Floor and rear wall of a canopy over a work table. Datum: machine's middle, y to the rear, z up from the canopy's underside.

The canopy's 1.5 mm outer wall is 1320 wide, front at y -185, corners R70, rear edge y 545, 195 high. Its roof takes M3 screws at x ±118, ±354, ±590, y 531.

Two arms, 40 wide at x ±568, carry it by M5 screws at y -105 and 400. Columns 40 x 80 pass at (±568, 480).

Lamps above shine down over x ±540, y -140 to -20 and 230 to 350; cameras look down at (±200, 125). A diffuser hangs below: M5 into the arms at y -140 and 355; M3 at (0, 125), (±330, 7.5), (0, 363), (±265, 363).

M4 screws to the tower: x ±150, ±450, y 449. Cable grommets, 36 mm holes: (±622, 480). Load 21 kg; 150 a year.

The arms carry the load, so 1.52 mm DC01 is enough, laser cut, folded, welded to the outer wall and powder coated. Floor, rear wall and a 25 mm top flange for the roof's screws are one folded piece.

Light and cameras need openings, the diffuser needs support. I cut three windows: one 1080 x 150 mm in front, and two 520 x 332 mm behind for the rear lamp and one camera each. What remains is a 25 mm web across and a 40 mm web down the middle, just where the diffuser's inner screws fall. All windows end at x ±540, 8 mm short of the arms, so the floor bears on their full width in front of the columns.

The columns pass through holes of 43 x 83 mm, 1.5 mm clear all round, so the arms can rest on bare metal.

M3 clinch nuts give the thin sheet its threads. Other screw holes have 1 mm extra play.

The model, in build123d:

```python
"""Canopy tray."""

from build123d import *

UP = (0, 0, 1)
DOWN = (0, 0, -1)
RIGHT = (1, 0, 0)
BACK = (0, 1, 0)
CUT = Mode.SUBTRACT


def grid(us, vs):
    return [(u, v) for u in us for v in vs]


def pair(half, middle=0):
    return (middle - half, middle + half)


def row(count, pitch, middle=0):
    return [middle + (k - (count - 1) / 2) * pitch for k in range(count)]


T = 1.52  # sheet of skins and covers; every bend has one thickness as its inner radius
K = 2 * T  # what a square bend takes from each leg
CLEAR = {3: 3.4, 4: 4.5, 5: 5.5, 6: 6.6, 8: 9, 12: 13.5}  # ISO 273
CLINCH = {3: (4.2, 6.3, 1.5), 4: (5.4, 7.9, 2)}  # self-clinching nuts for sheet: shank, body, height
HALF = 660
INNER = HALF - T
SMALL_HOLE = 36
LID_X = row(6, 236)
LID_IN = 14
LEDGE = 25
TOWER_Y = 425
CANOPY_H = 195
CANOPY_R = 70
CANOPY_Y = (-185, 545)
COLUMN_X, COLUMN_Y = 568, 480
PROFILE = (40, 80)
TOWER_TOP_SCREWS = grid(row(4, 300), [24])
RISER_HOLE = (622, 480)
CANOPY_SCREWS = grid(pair(COLUMN_X), (-105, 400))  # the canopy hangs under the arms
CAMERA_Y = 125
DIFFUSER_BOLTS = grid(pair(COLUMN_X), (-140, 355))
DIFFUSER_SCREWS = [(0, CAMERA_Y), *grid(row(3, 265), [363])]
DIFFUSER_SCREWS += grid(pair(330), [7.5])


def aim(point, way):
    """A place whose z points along way."""
    return Plane(point, z_dir=way).location


def on(axis, level, points):
    """Points of a face across that axis, in space."""
    return [{"x": (level, u, v), "y": (u, level, v), "z": (u, v, level)}[axis] for u, v in points]


def pins(d, points, way, length, mode=Mode.ADD):
    with Locations(*[aim(p, way) for p in points]):
        Cylinder(d / 2, length, align=(Align.CENTER, Align.CENTER, Align.MIN), mode=mode)


def holes(d, points, way, depth):
    pins(d, points, way, depth, CUT)


def clinch_holes(d, points, way, depth=T):
    holes(CLINCH[d][0], points, way, depth)


def outline(corners):
    """A sketch through corners (u, v) or (u, v, radius)."""
    with BuildSketch() as sketch:
        Polygon(*[c[:2] for c in corners], align=None)
        for u, v, radius in (c for c in corners if len(c) > 2 and c[2]):
            fillet(sketch.vertices().sort_by_distance((u, v, 0))[0], radius)
    return sketch.sketch


def rect(u, v, radius=0):
    return outline([(u[0], v[0], radius), (u[1], v[0], radius), (u[1], v[1], radius), (u[0], v[1], radius)])


def prism(axis, sketch, span, mode=Mode.ADD):
    """Extrudes a sketch along an axis: of (y, z) along x, (x, z) along y, (x, y) along z."""
    low, high = sorted(span)
    plane, way = {"x": (Plane.YZ.offset(low), RIGHT), "y": (Plane.XZ.offset(-low), BACK), "z": (Plane.XY.offset(low), UP)}[axis]
    extrude(plane * sketch, amount=high - low, dir=way, mode=mode)


def fold(axis, line, span, t=T):
    """Folded sheet whose one face follows line, with the metal on its left. A corner's third size is its outer radius."""
    points = [Vector(*p[:2]) for p in line]
    ways = [(b - a).normalized() for a, b in zip(points, points[1:])]
    lefts = [Vector(-w.Y, w.X) for w in ways]
    near, far = [line[0]], [tuple(points[0] + lefts[0] * t)[:2]]
    for k in range(1, len(line) - 1):
        outer = line[k][2] if len(line[k]) > 2 else 2 * t
        radii = (outer, outer - t) if ways[k - 1].cross(ways[k]).Z > 0 else (outer - t, outer)
        mitre = points[k] + (lefts[k - 1] + lefts[k]) * (t / (1 + lefts[k - 1].dot(lefts[k])))
        near.append((*line[k][:2], radii[0]))
        far.append((mitre.X, mitre.Y, radii[1]))
    prism(axis, outline([*near, line[-1], tuple(points[-1] + lefts[-1] * t)[:2], *far[::-1]]), span)


def shifted(points, du, dv):
    return [(u + du, v + dv) for u, v in points]


def inside_band(front, back, radius, gap=0):
    x, y, r = INNER - gap, front + T + gap, radius - T - gap
    return outline([(-x, back), (-x, y, r), (x, y, r), (x, back)])


def tray(front, back, radius, high):
    """Floor and rear wall inside a band, with a flange for the lid."""
    prism("z", inside_band(front, back - K, radius), (0, T))
    fold("x", [(back - LEDGE, 0), (back, 0), (back, high - T), (back - LEDGE, high - T)], pair(INNER))
    clinch_holes(3, on("z", high - T, grid(LID_X, [back - LID_IN])), DOWN)


lit = COLUMN_X - PROFILE[0] / 2 - 8
with BuildPart() as floor:
    tray(*CANOPY_Y, CANOPY_R, CANOPY_H)
    for across, along in (((-lit, -20), (20, 352)), ((20, lit), (20, 352)), (pair(lit), (-155, -5))):
        prism("z", rect(across, along, 10), (0, T), CUT)
    for x in pair(COLUMN_X):
        prism("z", rect(pair(PROFILE[0] / 2 + 1.5, x), pair(PROFILE[1] / 2 + 1.5, COLUMN_Y), 3), (0, T), CUT)
    holes(CLEAR[4] + 1, on("z", 0, shifted(TOWER_TOP_SCREWS, 0, TOWER_Y)), UP, T)
    holes(SMALL_HOLE, on("z", 0, grid(pair(RISER_HOLE[0]), [RISER_HOLE[1]])), UP, T)
    holes(CLEAR[5] + 1, on("z", 0, DIFFUSER_BOLTS + CANOPY_SCREWS), UP, T)
    clinch_holes(3, on("z", 0, DIFFUSER_SCREWS), UP)

result = floor.part
```
